- Ring-shaped housing round the neck of a therapy machine's head, where two cables meet in a connector.
- Datum: the neck's axis; z = 0 on the shoulder that the housing stands on.
- The neck is 32 mm in diameter. A flat plate, 55 mm across, rests on the neck's top at z = 28, closes the housing and lifts off for service.
- A 4 mm pin in that plate, 21 mm from the axis at 90°, reaches 5 mm down and can keep the housing from turning.
- Two 5 mm cables leave at 160° and 208°. Their rubber boots need an 8 mm hole in a flat wall 4 mm thick.
- The cables arrive finished, with plugs larger than that hole.
- The connector, 4 × 12 × 16 mm, must stand inside without rattling.
- The only load is a tug on a cable. Indoor use; 150 a year.

Finished cables decide the shape: a plug that cannot pass an 8 mm hole has to be laid in from above. Each boot's hole therefore opens to the rim through a notch with V-shaped sides, in which a separate gate can slide. Such undercuts, inside a thin curved wall, suit powder printing in PA12, and 150 pieces a year do not pay for a mould.

The ring is 54 mm across and 27.7 mm high, and is held between shoulder and plate without screws. At the full 28 mm, a print that comes out 0.3 mm too high would lift the plate off the neck; at 27.7 mm such a print just fills the space. Its bore clears the neck by 0.2 mm. Wall and floor are 2.5 mm, but each boot gets a flat pad of 4 mm, with the hole 12.5 mm below the rim.

A 9 mm post inside takes the plate's pin in a 4.3 mm hole, 7 mm deep, which stops the ring from turning. A pocket of 4.4 × 12.4 mm, 7 mm deep, holds the connector's foot. It is open towards the neck, and leaves the connector 0.4 mm of play lengthwise and 0.7 mm between neck and outer wall, in which it would rattle. So a strip of soft foam tape, 6 mm wide and 1.5 mm thick, is stuck on the foot's side towards the neck. Squeezed to 0.7 mm, it presses the connector against the outer wall, where friction also holds it lengthwise. The strip stays within the pocket's 7 mm, as higher up it would tilt the connector.

The part in CadQuery (millimetres):

```python
"""Collar. The shoulder it stands on, z = 0 in the brief, is at z = 34 here."""

import math
import cadquery as cq

COLLAR_Z = 34
INDEX_PLATE_Z = 62
COLLAR_TOP = INDEX_PLATE_Z - 0.3  # so that a print slightly too high doesn't lift the plate
HEAD_R = 27.5
SPINDLE_NECK = 32
SWIVEL_STOP_R = 21
COLLAR_BOOTS, BOOT_DROP, BOOT_WALL, BOOT_NECK, GATE_EDGE = (208, 160), 12.5, 4, 8, 1.2


def polar(r, angle, z=0):
    return cq.Vector(r * math.cos(math.radians(angle)), r * math.sin(math.radians(angle)), z)


def at(point, out, x):
    """A place whose z points out of the work."""
    return cq.Location(cq.Plane(origin=point, xDir=x, normal=out))


def gate_section():
    half = BOOT_NECK / 2
    edge = [(half, 0), (half + GATE_EDGE, -BOOT_WALL / 2), (half, -BOOT_WALL)]
    return cq.Workplane("YZ").polyline([*edge, *[(-y, z) for y, z in edge[::-1]]]).close()


def boot_seat(body, place):
    """A flat pad through a curved wall. Its notch is open to the rim, along x, so that a finished lead is laid in with its boot."""
    pad = (
        cq.Workplane("XY")
        .moveTo(0, -6.5)
        .lineTo(BOOT_DROP, -6.5)
        .lineTo(BOOT_DROP, 6.5)
        .lineTo(0, 6.5)
        .threePointArc((-6.5, 0), (0, -6.5))
        .close()
        .extrude(-BOOT_WALL)
    )
    neck = cq.Workplane("XY").circle(BOOT_NECK / 2).extrude(-(BOOT_WALL + 1))
    notch = gate_section().extrude(BOOT_DROP + 1)
    return (
        body.union(cq.Workplane(obj=pad.val().moved(place)))
        .cut(cq.Workplane(obj=neck.val().moved(place)))
        .cut(cq.Workplane(obj=notch.val().moved(place)))
    )


COLLAR_SEATS = [
    at(polar(HEAD_R, a, COLLAR_TOP - BOOT_DROP), polar(1, a), cq.Vector(0, 0, 1)) for a in COLLAR_BOOTS
]
SPLICE_SIZE, SPLICE_R, SPLICE_ANGLE = (4, 12, 16), 18.5, sum(COLLAR_BOOTS) / 2

inside, r = SPINDLE_NECK / 2 + 0.2, HEAD_R - 0.5
collar = (
    cq.Workplane("XZ")
    .polyline([
        (inside, COLLAR_Z),
        (r - 0.5, COLLAR_Z),
        (r, COLLAR_Z + 0.5),
        (r, COLLAR_TOP),
        (r - 2.5, COLLAR_TOP),
        (r - 2.5, COLLAR_Z + 2.5),
        (inside, COLLAR_Z + 2.5),
    ])
    .close()
    .revolve(360, (0, 0, 0), (0, 1, 0))
)

stop = cq.Workplane("XY", origin=(0, SWIVEL_STOP_R, COLLAR_TOP))
collar = collar.union(stop.circle(4.5).extrude(-(COLLAR_TOP - COLLAR_Z)))
collar = collar.cut(stop.circle(4.3 / 2).extrude(-7))

# the connector stands in this pocket, pressed outward by foam tape on its foot
floor = cq.Workplane("XY", origin=(0, 0, COLLAR_Z + 2.5))
holder = floor.center(SPLICE_R + 2.5 / 2, 0).rect(SPLICE_SIZE[0] + 2.5, SPLICE_SIZE[1] + 4).extrude(7)
pocket = floor.center(SPLICE_R, 0).rect(SPLICE_SIZE[0] + 0.4, SPLICE_SIZE[1] + 0.4).extrude(7)
collar = collar.union(holder.rotate((0, 0, 0), (0, 0, 1), SPLICE_ANGLE))
collar = collar.cut(pocket.rotate((0, 0, 0), (0, 0, 1), SPLICE_ANGLE))

for place in COLLAR_SEATS:
    collar = boot_seat(collar, place)

result = collar
```
